A powered elbow has a fork of two cheeks with gears turning between them. This part closes the fork behind and below, and takes knocks meant for the cheeks. Two are needed a year, for dry indoor use. Sizes are from the pivot's middle: y along the pivot, z up.

- Cheeks: inner faces at y ±20. Each is rounded at 12 mm radius about the pivot, and its rear face slopes from that round towards a point 29 mm behind and 30 mm up, until it meets a barrel 56 mm across.
- Each rear face has an M2 thread, 4.2 mm deep, at y ±22.2 and 4 mm up the slope from the round.
- Wheel: 36 mm across, y ±7.
- Stop lever: sweeps 15.2 mm radius, y 11.9 to 18.9.
- A gear 23 mm across, centred at z 21.8, turns 17 to 20 mm behind the pivot.
- Side bars swing past at y ±28.5.
- Leads need the front open from 40° below horizontal upward.

This is a thin cover that curves round the pivot and tapers to both sides. Only two are needed a year, so I print it in nylon powder. PA12 yields under a knock where a brittle plastic would crack.

The shape follows what turns inside. In the middle the outer radius is 20.6 mm with a 1.6 mm wall, which leaves 1 mm round the wheel. Towards the cheeks it narrows to 17.8 mm, still clear of the stop lever. From there it tapers to 13.6 mm at y ±25, so its edges wrap over the cheeks' rounds and meet a blow first. That leaves 3.5 mm to the side bars.

Behind, the guard runs up to z 26 and is trimmed to the barrel's 56 mm, so nothing stands proud. In front it ends 45° below horizontal, clear of the leads.

Two counterbored holes take M2 screws into the sloping faces, with 1.6 mm of nylon under each head.

The part in CadQuery (millimetres):

```python
"""Elbow guard."""

import math
import cadquery as cq

CLEARANCE = {2: 2.4, 2.5: 2.9, 3: 3.4, 4: 4.5, 5: 5.5}
HOUSING_D = 56
HOUSING_TOP = 45.5
HOUSING_FLOOR = 13
CHEEK_Y = 20
BOSS_R = 12
REAR_CUT, FRONT_CUT = 30, 20  # the cheeks' rear slope aims at z = 30, 1 mm outside the barrel; the front one meets the barrel's floor at x = 20
GUARD, GUARD_T, GUARD_TOP, GUARD_FRONT = [(10, 20.6), (CHEEK_Y, 17.8), (25, 13.6)], 1.6, 26, -45  # radii along the pivot: it closes the yoke behind and below, and takes a knock to the cheeks
GUARD_SCREW_Y, GUARD_SCREW_UP = 22.2, 4  # in the cheeks' rear slopes


def polar(radius, angle):
    return radius * math.cos(math.radians(angle)), radius * math.sin(math.radians(angle))


def stretched(y, *circles):
    """A wire at y, stretched round circles (x, z, radius), given counter-clockwise; radius 0 is a corner."""
    lines = []
    for (u, v, r), (p, q, s) in zip(circles, circles[1:] + circles[:1]):
        out = math.atan2(q - v, p - u) - math.acos((r - s) / math.hypot(p - u, q - v))
        c, d = math.cos(out), math.sin(out)
        lines.append(((u + r * c, v + r * d), (p + s * c, q + s * d)))
    wire = cq.Workplane("XZ", origin=(0, y, 0)).moveTo(*lines[0][0])
    for (_, end), (start, _) in zip(lines, lines[1:] + lines[:1]):
        wire = wire.lineTo(*end)
        if math.dist(end, start) > 1e-6:
            wire = wire.tangentArcPoint(start, relative=False)
    return wire.close()


SLOPE_END = (-HOUSING_D / 2 - 1, REAR_CUT)
SLOPE_ANGLE = math.degrees(math.atan2(SLOPE_END[1], SLOPE_END[0]) + math.acos(BOSS_R / math.hypot(*SLOPE_END)))
SLOPE_X, SLOPE_Z = polar(1, SLOPE_ANGLE)
SLOPE_OUT = cq.Vector(SLOPE_X, 0, SLOPE_Z)  # square to the cheeks' rear slopes
GUARD_SCREWS = [(s * GUARD_SCREW_Y, GUARD_SCREW_UP) for s in (-1, 1)]


def housing_side(y):
    r = HOUSING_D / 2 + 1
    return stretched(y, (r, HOUSING_TOP, 0), (-r, HOUSING_TOP, 0), (-r, REAR_CUT, 0), (0, 0, BOSS_R), (FRONT_CUT, HOUSING_FLOOR, 0), (r, HOUSING_FLOOR, 0))


def guard_body(rows, wall):
    """Round the pivot and up to the barrel, with which it is flush."""
    rows = [(-y, radius) for y, radius in rows[::-1]] + rows
    sides = [
        stretched(y, (0, REAR_CUT, 0), (wall - HOUSING_D / 2 - 4, REAR_CUT, 0), (0, 0, radius - wall)).val()
        for y, radius in rows
    ]
    barrel = cq.Workplane("XY", origin=(0, 0, -HOUSING_D)).circle(HOUSING_D / 2 - wall).extrude(2 * HOUSING_D)
    return cq.Workplane(obj=cq.Solid.makeLoft(sides, True)).intersect(barrel)


front = (
    cq.Workplane("XZ", origin=(0, HOUSING_D, 0))
    .polyline([(0, 0), polar(HOUSING_D, GUARD_FRONT), (HOUSING_D, HOUSING_D), (-HOUSING_D, HOUSING_D), (-HOUSING_D, GUARD_TOP), (0, GUARD_TOP)])
    .close()
    .extrude(2 * HOUSING_D)
)

guard = (
    guard_body(GUARD, 0)
    .cut(guard_body(GUARD[:-1], GUARD_T))
    .cut(housing_side(HOUSING_D).extrude(2 * HOUSING_D))
    .cut(front)
)

# counterbored screw holes, GUARD_T of material under the heads
reach = 20
slope = cq.Plane(origin=SLOPE_OUT * (BOSS_R + GUARD_T + reach), xDir=(0, -1, 0), normal=SLOPE_OUT)
guard = (
    guard.copyWorkplane(cq.Workplane(slope))
    .pushPoints(GUARD_SCREWS)
    .cboreHole(CLEARANCE[2], 4.6, reach, depth=reach + GUARD_T)
)

result = guard
```
